A table leaf swings on a 10 mm rod between two fixed rails. It must stay centred between them, or the pins in its sides will strike. One loose ring on each side of the leaf does this.

- Datum: the outer face of the block that holds the rod; distances run along the rod.
- A plain bush in the rail ends in a flange, 18 mm across and 1 mm thick, whose face is at 22 mm. The bush is only pushed in, and the ring must keep it from working out.
- The leaf may wander 2 mm to either side at most.
- The block turns with the rod while the bush stands still, dry and without upkeep.
- Side load: a push of the hand.
- Two to a table, 4,000 a year.

Acetal runs dry against both wood and plastic, so the ring needs no grease. It is turned from bar and parted off, then tumbled to take off the burrs.

The gap is 22 mm and the ring is 21 mm long. The 1 mm left over keeps the leaf from binding between the rails. It is also all that the leaf can wander to that side. With the leaf pushed the other way, the bush can back out of its hole by 2 mm at most.

The outside is 18 mm, the same as the bush's flange, so the flange is backed over its whole face. The bore is 10.2 mm, which slips over the 10 mm rod by hand and lets the ring turn with either neighbour.

CAD program (CadQuery, mm):

```python
"""Spacer."""

import cadquery as cq

PIVOT_BLOCK_X = 180
PIVOT_BLOCK_W = 30
RAIL_IN = 218
BUSH_FLANGE_T = 1
SPACER_D, SPACER_BORE, SPACER_PLAY = 18, 10.2, 1
SPACER_X = PIVOT_BLOCK_X + PIVOT_BLOCK_W / 2
SPACER_L = RAIL_IN - BUSH_FLANGE_T - SPACER_X - SPACER_PLAY
diameter = SPACER_D
bore = SPACER_BORE
length = SPACER_L

result = (
    cq.Workplane("XY")
    .circle(diameter / 2)
    .circle(bore / 2)
    .extrude(length)
)
```
